- Holds a cutting torch and lets it tilt for bevels; set by gloved hands without tools.
- Datum: a level tilt axis x, with x = 0 on the height bar's centre line; z upward when untilted.
- Elbow: 16 mm bore round the tilt axis, open from x = -14 to a flat face at x = 30. It can be tightened on what turns in it. A 6 mm slot at x = 22 must stop a 5 mm pin, standing 6 mm out of the top, at 45 degrees each way.
- Torch: 32 mm barrel, upright at x = 64, with a shoulder that rests at z = 15. It must slide and turn when released.
- Load: torch and hoses, about 1 kg, and a 50 N knock on the nozzle tip at z = -100.
- Radiant heat and spatter from the cut.
- 2,000 a year.

Stud and ring cross at right angles, which makes an awkward turned or milled part but an easy casting. I use A356 from a gravity die, which also stands the heat. The stud is then turned and the ring bored.

The stud is 15.97 mm and runs from x = -12 to a shoulder at x = 30 that meets the elbow's face. A knock at the tip bends it with 50 × 0.1 = 5 N m. At the pin hole, its weakest place, that makes little more than 20 MPa. The hole is 12 mm deep, so an 18 mm dowel stands 6 mm out.

The ring is 30 mm high and 43 mm across, with 5.5 mm walls. A 1.5 mm slit on the side away from the stud lets it close on the barrel.

An M6 wing screw across the slit needs no tool. Its seat stands 15 mm from the slit's middle, against 11 mm on the tapped side, so that the wings turn 3 mm clear of the ring.

The part in CadQuery (millimetres):

```python
"""Torch clamp."""

import math
import cadquery as cq

DRAFT = 2  # gravity die castings
PIN_TIGHT = 0.02  # interference of a dowel in its hole
CLAMP_GAP = 0.03  # in a slit clamp, before it is drawn shut

SLIT = 1.5
ELBOW_REAR = -14
ELBOW_FRONT = 30
STUD_D = 16
BEVEL_PIN_X = 22
BEVEL_PIN_D = 5
BEVEL_PIN_SUNK = 12
TORCH_X, TORCH_D, TORCH_CLAMP_H = 64, 32, 30
TORCH_EAR_X = TORCH_X + 25
WING_EAR_HALF, TORCH_EAR_SEAT = 11, 15  # the torch clamp's wings pass 3 clear of its ring

BARREL_D = 43
EAR_D = 16
SCREW_D, SCREW_CLEAR_D = 6, 6.6

# The stud and its collar, along x
stud_r = (STUD_D - CLAMP_GAP) / 2
stud = (
    cq.Workplane("XY")
    .polyline([
        (ELBOW_REAR + 2, 0),
        (ELBOW_REAR + 2, (STUD_D - 1.5) / 2),
        (ELBOW_REAR + 2.7, stud_r),
        (ELBOW_FRONT, stud_r),
        (ELBOW_FRONT, 14),
        (ELBOW_FRONT + 10, 14),
        (ELBOW_FRONT + 14, 11),
        (TORCH_X - 12, 11),
        (TORCH_X - 12, 0),
    ])
    .close()
    .revolve(360, (0, 0, 0), (1, 0, 0))
)

# A cast barrel that lies in the parting; its lower end is coned for draft, its upper end machined
barrel = (
    cq.Workplane("XZ", origin=(TORCH_X, 0, 0))
    .polyline([
        (0, -TORCH_CLAMP_H / 2 - 0.05 * BARREL_D),
        (BARREL_D / 2, -TORCH_CLAMP_H / 2),
        (BARREL_D / 2, TORCH_CLAMP_H / 2),
        (0, TORCH_CLAMP_H / 2),
    ])
    .close()
    .revolve(360, (0, 0, 0), (0, 1, 0))
)

# A cast hub along y, drafted both ways from the parting at y = 0
slope = math.tan(math.radians(DRAFT))
ear = (
    cq.Workplane("XY", origin=(TORCH_EAR_X, 0, 0))
    .polyline([
        (0, -TORCH_EAR_SEAT),
        (EAR_D / 2 - slope * TORCH_EAR_SEAT, -TORCH_EAR_SEAT),
        (EAR_D / 2, 0),
        (EAR_D / 2 - slope * WING_EAR_HALF, WING_EAR_HALF),
        (0, WING_EAR_HALF),
    ])
    .close()
    .revolve(360, (0, 0, 0), (0, 1, 0))
)

# The bore for the torch, chamfered at the top
bore = (
    cq.Workplane("XZ", origin=(TORCH_X, 0, 0))
    .polyline([
        (0, -TORCH_CLAMP_H),
        (TORCH_D / 2, -TORCH_CLAMP_H),
        (TORCH_D / 2, TORCH_CLAMP_H / 2 - 0.5),
        ((TORCH_D + 1) / 2, TORCH_CLAMP_H / 2),
        (0, TORCH_CLAMP_H / 2),
    ])
    .close()
    .revolve(360, (0, 0, 0), (0, 1, 0))
)

# The reamed hole for the bevel pin
pin_d = BEVEL_PIN_D - PIN_TIGHT
pin_depth = BEVEL_PIN_SUNK + 0.6  # the drill goes ahead of the reamer
pin_hole = (
    cq.Workplane("XZ", origin=(BEVEL_PIN_X, 0, STUD_D / 2))
    .polyline([
        (0, 1.5),
        (pin_d / 2, 1.5),
        (pin_d / 2, -pin_depth),
        (0, -pin_depth - 0.3 * pin_d),
    ])
    .close()
    .revolve(360, (0, 0, 0), (0, 1, 0))
)

# Across the slit: clear on the near side, tapped beyond
ear_plane = cq.Workplane("XZ", origin=(TORCH_EAR_X, 0, 0))
tapped_hole = ear_plane.circle(SCREW_D / 2).extrude(TORCH_EAR_SEAT + 1, both=True)
clear_hole = ear_plane.circle(SCREW_CLEAR_D / 2).extrude(TORCH_EAR_SEAT + 1)

# A sawn slit in the plane y = 0, from the barrel's axis outward
slit = cq.Workplane("XY", origin=(TORCH_X, 0, 0)).box(60, SLIT, 50, centered=(False, True, True))

result = (
    stud.union(barrel)
    .union(ear)
    .cut(bore)
    .cut(pin_hole)
    .cut(tapped_hole)
    .cut(clear_hole)
    .cut(slit)
)
```
